- Job: carries a pleated filter pack in the side wall of a pool robot's basket. Owners push it out inward by hand, without tools, to rinse it.
- Datum: the middle of the wall's top edge, on its outer face; depth is measured inward, height downward.
- Window in the wall: 124 mm wide at the top, narrowing 1° a side, 154 mm high. The wall is 2 mm thick, and a lip closes the top 2.8 mm of the window.
- Foot: rests 159.3 mm down, between side stops at ±61.5 mm and in front of a kerb 10.5 mm deep.
- Top: two catches, 10 mm wide, at ±32 mm. They hang 1.9 mm below the edge, 10.8 mm deep.
- Pack: 117.6 × 153.3 mm, folds 5.4 mm deep.
- Water flows outward. The pump gives 5.5 kPa at full flow; a blocked pack sees its shut-off pressure, which is higher.
- One shape must fit both sides. 40,000 a year.

The frame must seal the pack's edge, snap past two catches and come out under a thumb. ABS is stiff enough to snap cleanly and takes glue well, so the pack is bonded in. It moulds in a plain two-plate tool.

It is 8 mm deep and 158 mm high, with a 2.2 mm wall round the pack and a 1.6 mm face. The sides narrow 1° like the window, and the frame overlaps the wall all round, so the flow presses it on. It is symmetric about its middle, so one shape fits both sides.

Two upright bars and one cross bar, 4 mm wide, guard the folds. Each upright has an 18 mm round pad near the top, where a push frees the catches.

At 5.5 kPa the pack would push with about 100 N; blocked, it pushes with more. The thin bars cannot carry even 100 N alone; the glued folds must span the load, which has to be tested with all packs blocked and the pump at full speed.

CAD program (build123d, mm):

```python
"""Side filter frame.

y = 0 is the datum's height, and y points up. z = 0 is the frame's outer face, 2.2 mm inward of the datum, and z points out of the basket.
"""

import math
from build123d import *

DRAFT = 0.6
THIN = 2.5  # the basket's ledge and floor
ROOT_R = 0.8
TRAY_Z = 258  # the face that meets the basket's seal
COLLAR_H = 24
BASKET_Z, BASKET_LEAN = 70, 3
PANELS = {"Front": (220, 4), "Rear": (172, 4), "Side": (128, 3)}  # width and bays
PANEL_T = 8
PANEL_GAP = 1.4


def tan(angle):
    return math.tan(math.radians(angle))


def both(half):
    """The whole of an outline that is symmetric about x = 0."""
    return [*half, *[(-p[0], *p[1:]) for p in reversed(half) if p[0]]]


def outline(corners, z=0, inset=0):
    """A closed wire through corners (x, y) or (x, y, radius), at height z and drawn in by inset."""
    points = [Vector(c[0], c[1], z) for c in corners]
    hand = math.copysign(1, sum(a.cross(b).Z for a, b in zip(points, points[1:] + points[:1])))
    turns = []
    for k, corner in enumerate(corners):
        come, go = (points[k] - points[k - 1]).normalized(), (points[(k + 1) % len(points)] - points[k]).normalized()
        bend = math.atan2(come.cross(go).Z, come.dot(go))
        left = Vector(0, 0, 1).cross(come + go).normalized()
        tip = points[k] + left * (hand * inset / math.cos(bend / 2))
        way = math.copysign(1, bend)
        r = max(corner[2] - way * hand * inset, 0.3) if len(corner) > 2 and corner[2] else 0
        reach = r * abs(math.tan(bend / 2))
        turns.append((tip - come * reach, tip + left * (way * r * (1 / math.cos(bend / 2) - 1)), tip + go * reach, r))
    edges = []
    for (start, middle, end, r), following in zip(turns, turns[1:] + turns[:1]):
        if r:
            edges.append(Edge.make_three_point_arc(start, middle, end))
        edges.append(Edge.make_line(end, following[0]))
    return Wire(edges)


def ruled(*sections):
    """A solid through outlines of lines and arcs, with planes and cones between them."""
    faces = [Face(sections[0]), Face(sections[-1])]
    for low, high in zip(sections, sections[1:]):
        for a, b in zip(low.edges(), high.edges()):
            if a.geom_type == GeomType.LINE:
                faces.append(Face(Wire.make_polygon([a @ 0, a @ 1, b @ 1, b @ 0])))
            elif (a.arc_center - b.arc_center).cross(a.normal()).length < 1e-6:
                faces.append(Face.revolve(Edge.make_line(a @ 0, b @ 0), math.degrees(a.length / a.radius), Axis(a.arc_center, (a % 0).cross(a % 0.1))))
            else:
                faces.append(Face.make_surface_from_curves(a, b))
    return Solid(Shell(faces))


def prism(corners, z0, z1, draft=DRAFT, inset=0, plane=Plane.XY):
    """The outline at z0, drawn to z1 with draft; a negative draft widens it."""
    if not draft:
        return plane * Solid.extrude(Face(outline(corners, z0, inset)), (0, 0, z1 - z0))
    return plane * ruled(outline(corners, z0, inset), outline(corners, z1, inset + abs(z1 - z0) * tan(draft)))


def inside_corners(shape):
    """The edges along which two faces meet in a sharp inside corner."""
    normals, corners = {}, ShapeList()
    for face in shape.faces():
        for edge in face.edges():
            normal = face.normal_at(edge @ 0.5)
            if normals.setdefault(edge, normal).cross(normal).dot(edge % 0.5) > 0.5:
                corners.append(edge)
    return corners


LEDGE_Z = TRAY_Z - COLLAR_H  # top of the basket's ledge
CAGE_TOP = LEDGE_Z - THIN
CAGE_FLOOR = BASKET_Z + THIN
PANEL_H = (CAGE_TOP - CAGE_FLOOR) / math.cos(math.radians(BASKET_LEAN)) + 0.05


def panel_outline(kind, top=0, bottom=-PANEL_H, grow=0):
    half = PANELS[kind][0] / 2 + grow
    return both([(half + bottom * tan(1), bottom), (half + top * tan(1), top)])


def panel_bars(kind):
    width, bays = PANELS[kind]
    return [(width - 14) * (k / bays - 0.5) for k in range(1, bays)]


kind = "Side"

with BuildPart() as frame:
    add(prism(panel_outline(kind, -PANEL_GAP), -PANEL_T, 0))
    add(prism(panel_outline(kind, -PANEL_GAP), -PANEL_T, -1.6, inset=2.2), mode=Mode.SUBTRACT)
    fillet(inside_corners(frame), ROOT_R)
    add(prism(panel_outline(kind, -5), -2, 1, 0, 8), mode=Mode.SUBTRACT)
    with BuildSketch():
        with Locations(*[(x, -PANEL_H / 2) for x in panel_bars(kind)]):
            Rectangle(4, PANEL_H - 6)
        with Locations((0, -PANEL_H * 0.6)):
            Rectangle(PANELS[kind][0] - 10, 4)
        with Locations(*[(x, -13) for x in panel_bars(kind)]):
            Circle(9)
    extrude(amount=-1.6)

result = frame.part
```
